On an 8 mm shaft that turns at 7,500 rpm, the inner rings of the front and rear bearings must be clamped as one column by a nut. The facing ends of these rings are 15.3 mm apart, and each ring is 10.56 mm across at its shoulder. Something has to carry the clamping force between them without tilting either ring, since the tool at the shaft's end may run out by only a few thousandths of a millimetre. The fixed bore around it is 13 mm wide. The place is greased and sees a little oily air. 1,500 are needed each year.

The job is pure compression between two ring faces, so a plain sleeve does it. What matters is that both ends are square and parallel: a tilted ring would bend the shaft's path. The sleeve is turned from alloy steel 42CrMo4, and its ends are ground to the 15.3 mm length.

The outside is 10.4 mm, just inside the rings' 10.56 mm shoulders, so it presses on nearly their full faces and touches neither balls nor shields. It also leaves 1.3 mm to the fixed bore. The inside is 8.1 mm. That slides over the 8 mm shaft with 0.05 mm all round, so the end faces and not the bore decide how it sits. Grease and oil protect it, and it needs no coating.

The part in FreeCAD (millimetres):

```python
"""Bearing spacer."""

import FreeCAD as App
import Part
from FreeCAD import Vector

SPINDLE_BEARING = (8, 16, 4)  # angular contact: a matched pair back to back in front, the third sprung
JOURNAL_D, SEAT_D, RING_W = SPINDLE_BEARING
NOSE_L = 24.5
SPIGOT_L = 9
TAIL_BEARING_SINK = 1
COVER_H = 2
COVER_GAP = 0.3
COVER_L = 7.5
SPACER_D = 10.4
NOSE_X = COVER_H + COVER_GAP
SEAM_X = NOSE_X + NOSE_L
SHOULDER_X = COVER_L + 2 * RING_W
LOCK_NUT_X = SEAM_X + SPIGOT_L - TAIL_BEARING_SINK
TAIL_BEARING_X = LOCK_NUT_X - RING_W


def make_sleeve(outside, bore, length):
    sleeve = Part.makeCylinder(outside / 2, length)
    return sleeve.cut(Part.makeCylinder(bore / 2, length))


BEARING_SPACER = (SPACER_D, JOURNAL_D + 0.1, TAIL_BEARING_X - SHOULDER_X)

result = make_sleeve(*BEARING_SPACER)
Part.show(result)
```
